A worm gearbox with its motor, 12.6 kg together, drives a tool magazine from behind an iron frame. This part joins the gearbox to the frame.

- Gearbox face towards the frame: spigot Ø70 × 2.5, four M8 threads 14 deep on Ø85 at 45°. The housing reaches 84 mm from the output axis on one side and 60 mm on the other three; its motor flange, Ø105, starts at 83 mm on one of those three, the side next to the 84 mm one. The flange's axis lies 50 mm from the output axis, towards the 84 mm side, and its rim reaches 9 mm in front of the gearbox's face.
- Frame: three posts with M8 threads on Ø190, the first on the 84 mm side. A pilot Ø69.97 on the output axis stands 5.5 mm proud of the posts' faces. Around it, 10 mm in front of those faces is free.
- The gearbox's face stands 9.5 mm behind the posts' faces.
- Output torque: 58 N m, 122 N m at peak.
- Gearbox and motor must come off from behind, with the magazine's disc in place.
- Coolant mist; 600 a year.

The gearbox's threads face the frame, so nobody can reach its screws once it is in place. The plate is therefore screwed to the gearbox first, through four Ø9 holes. The 8 mm high screw heads fit in the 10 mm in front of the posts. Three more Ø9 holes on Ø190 lie outside the housing and are reached from behind. At peak torque each of these screws sees 122 / (3 × 0.095) = 430 N.

One Ø70 bore goes right through. The frame's pilot fills 5.5 mm of it and the gearbox's spigot 2.5 mm, so a single cut lines up both, and 1.5 mm stays free between them.

S235 plate of 9.53 mm gives the required distance without machining its faces. The outline is a triangle whose corners are rounded at 13 mm about the outer screws. It is laser cut, the screw holes are drilled in a jig, and only the centre bore needs the mill.

The part in build123d (millimetres):

```python
"""Adapter plate. One bore centres it on the body and the worm box on it."""

import math
from build123d import *

DRIVER_Z = -190
WORM_FACE_Y = 200
WORM_SPIGOT_D = 70
WORM_SCREW_R = 42.5
ADAPTER_T, ADAPTER_R, ADAPTER_EDGE = 9.53, 95, 13  # the worm box's adapter plate lies on three posts, and comes off from behind
ADAPTER_Y = WORM_FACE_Y - ADAPTER_T
RIGHT = (1, 0, 0)
BACK = (0, 1, 0)


def place(x, y, z, way):
    """A place whose own z axis points the given way."""
    return Location(Plane((x, y, z), BACK if way[0] else RIGHT, way))


def polar(r, angle, about=(0, 0)):
    return about[0] + r * math.cos(math.radians(angle)), about[1] + r * math.sin(math.radians(angle))


def circle_of(centre, r, count, start=0, z=0):
    return [centre * Pos(*polar(r, start + 360 / count * k), z) for k in range(count)]


def seen_from(origin, places):
    return [origin.inverse() * p for p in places]


FLIP = Rot(180, 0, 0)
ADAPTER_AT = place(0, ADAPTER_Y, DRIVER_Z, BACK)
WORM_SCREWS = circle_of(ADAPTER_AT * FLIP, WORM_SCREW_R, 4, 45)
ADAPTER_SCREWS = circle_of(ADAPTER_AT, ADAPTER_R, 3, 90, ADAPTER_T)
CUT = Mode.SUBTRACT
ON_BASE = (Align.CENTER, Align.CENTER, Align.MIN)


def boss(d, z0, z1, places=(Pos(),), mode=Mode.ADD):
    """A round boss from z0 to z1 along the axis of each place."""
    with Locations(*[p * Pos(0, 0, z0) for p in places]):
        Cylinder(d / 2, z1 - z0, align=ON_BASE, mode=mode)


def bore(d, z0, z1, places=(Pos(),)):
    boss(d, z0, z1, places, CUT)


def outline(points, radius=0):
    """A sketch through corners (u, v) or (u, v, radius)."""
    with BuildSketch(mode=Mode.PRIVATE) as sketch:
        with BuildLine():
            Polyline(*[p[:2] for p in points], close=True)
        make_face()
        for p in points:
            if r := p[2] if len(p) > 2 else radius:
                fillet(sketch.vertices().sort_by_distance((*p[:2], 0))[0], r)
    return sketch.sketch


def slab(sketch, start, end, plane=Plane.XY, mode=Mode.ADD):
    """Extrudes a sketch between two values of z, or of y on Plane.XZ, or of x on Plane.YZ."""
    way = Vector(*[abs(v) for v in plane.z_dir])
    extrude(Pos(way * start) * (plane * sketch), end - start, dir=way, mode=mode)


with BuildPart() as plate:
    slab(outline([polar(ADAPTER_R + 2 * ADAPTER_EDGE, 90 + 120 * k) for k in range(3)], ADAPTER_EDGE), 0, ADAPTER_T)
    bore(WORM_SPIGOT_D, 0, ADAPTER_T)  # worm box 050 spigot
    bore(9, -ADAPTER_T, 0, seen_from(ADAPTER_AT, WORM_SCREWS + ADAPTER_SCREWS))

result = plate.part
```
